This shaft turns a part under an oil needle. Heights are from the lower face of the lower bearing.

- Two 6001 bearings (12 x 28 x 8, inner ring 17.1 across) from 0 to 16.
- A circlip under them, from -1.2 to 0, whose lugs reach in to 9.9 mm from the axis.
- Motor shaft, 8 mm, ending at -18. A coupling with an 8 mm bore ends at -7.
- Hub with a 12.04 mm bore from 20 to 33, its set screw at 25.5. A platter with the same bore starts at 33.
- An inductive sensor at -4.5, its face 10.7 mm from the axis, senses steel up to 1.5 mm away. It must see one mark a turn.
- Torque up to 1.5 N m; 120 rpm; oil drips.
- The shaft goes in from below.
- 600 a year.

Everything is round except two flats, so it is turned from 303 bar, which cuts well and does not rust under oil and wiping. The journal is ground last, to 12.01 mm, for a light press in the bearings; it runs on to 39 to centre hub and platter. No wheel can grind a sharp corner at the lower bearing's shoulder, and a 6001 clears a radius of only 0.3 mm there. So the journal has a relief groove at the shoulder, 2 mm wide and 0.2 mm deep, where the wheel runs out. The lower bearing still sits on 6 mm of its 8 mm width.

The lower bearing rests on a 16 mm shoulder, which passes inside the circlip's lugs with 1.9 mm to spare. Below it a 20 mm collar ends at -2, 0.8 mm under the circlip. The sensor reads this collar at 0.7 mm, since stainless steel shortens its range to about 1 mm. A flat 1.5 mm deep opens the gap to 2.2 mm, beyond the sensor's range, and is the index mark.

The stub is 8 mm and stops 0.5 mm short of the motor's shaft. At 1.5 N m it sees 16 x 1,500 / (π x 8³) = 15 MPa. The second flat, 7 mm long, takes the hub's set screw, so a burr there cannot jam the hub. Both flats are milled in one set-up.

The part in build123d (millimetres):

```python
"""Spindle, drawn from the motor's face: the lower face of the lower bearing is at z = 39. Its collar ends below the circlip's lugs, and the flat on it is the index mark; the upper flat takes the hub's set screw."""

from build123d import *

SHAFT_D = 8
SHAFT_L = 21
R_BLOCK_H = 55
R_BEARING = (12, 28, 8, 17.1)
R_SEAT_Z = R_BLOCK_H - 2 * R_BEARING[2]
JOURNAL_D = R_BEARING[0] + 0.01  # m5, ground
R_SHOULDER_D = 16
RELIEF_W, RELIEF_DEPTH = 2, 0.2  # groove at the shoulder, where the grinding wheel runs out
COUPLING_Z = (10, 32)
HUB_SET_Z = 64.5
SPINDLE_TOP, SPINDLE_FLAT, INDEX_D, INDEX_FLAT = 78, 5.5, 20, 8.5
CUT = Mode.SUBTRACT


def block(x, y, z, mode=Mode.ADD):
    """A box between three pairs of limits."""
    with Locations((sum(x) / 2, sum(y) / 2, sum(z) / 2)):
        Box(abs(x[1] - x[0]), abs(y[1] - y[0]), abs(z[1] - z[0]), mode=mode)


def turned(*outline, mode=Mode.ADD):
    """Revolves an outline of (radius, z) points about z."""
    with BuildSketch(Plane.XZ) as half:
        Polygon(*outline, align=None)
    revolve(half.sketch.faces(), Axis.Z, mode=mode)


SPINDLE_FOOT, INDEX_Z, HUB_FLAT_Z = SHAFT_L + 0.5, (COUPLING_Z[1] + 0.5, R_SEAT_Z - 2), (HUB_SET_Z - 3.5, HUB_SET_Z + 3.5)

stub, collar, journal = SHAFT_D / 2, INDEX_D / 2, JOURNAL_D / 2
with BuildPart() as spindle:
    turned((0, SPINDLE_FOOT), (stub - 0.5, SPINDLE_FOOT), (stub, SPINDLE_FOOT + 0.5), (stub, INDEX_Z[0]), (collar, INDEX_Z[0]), (collar, INDEX_Z[1]), (R_SHOULDER_D / 2, INDEX_Z[1]),
           (R_SHOULDER_D / 2, R_SEAT_Z), (journal - RELIEF_DEPTH, R_SEAT_Z), (journal - RELIEF_DEPTH, R_SEAT_Z + RELIEF_W), (journal, R_SEAT_Z + RELIEF_W), (journal, SPINDLE_TOP - 0.5), (journal - 0.5, SPINDLE_TOP), (0, SPINDLE_TOP))
    block((-collar, collar), (INDEX_FLAT, collar), INDEX_Z, CUT)
    block((-journal, journal), (SPINDLE_FLAT, journal), HUB_FLAT_Z, CUT)

result = spindle.part
```
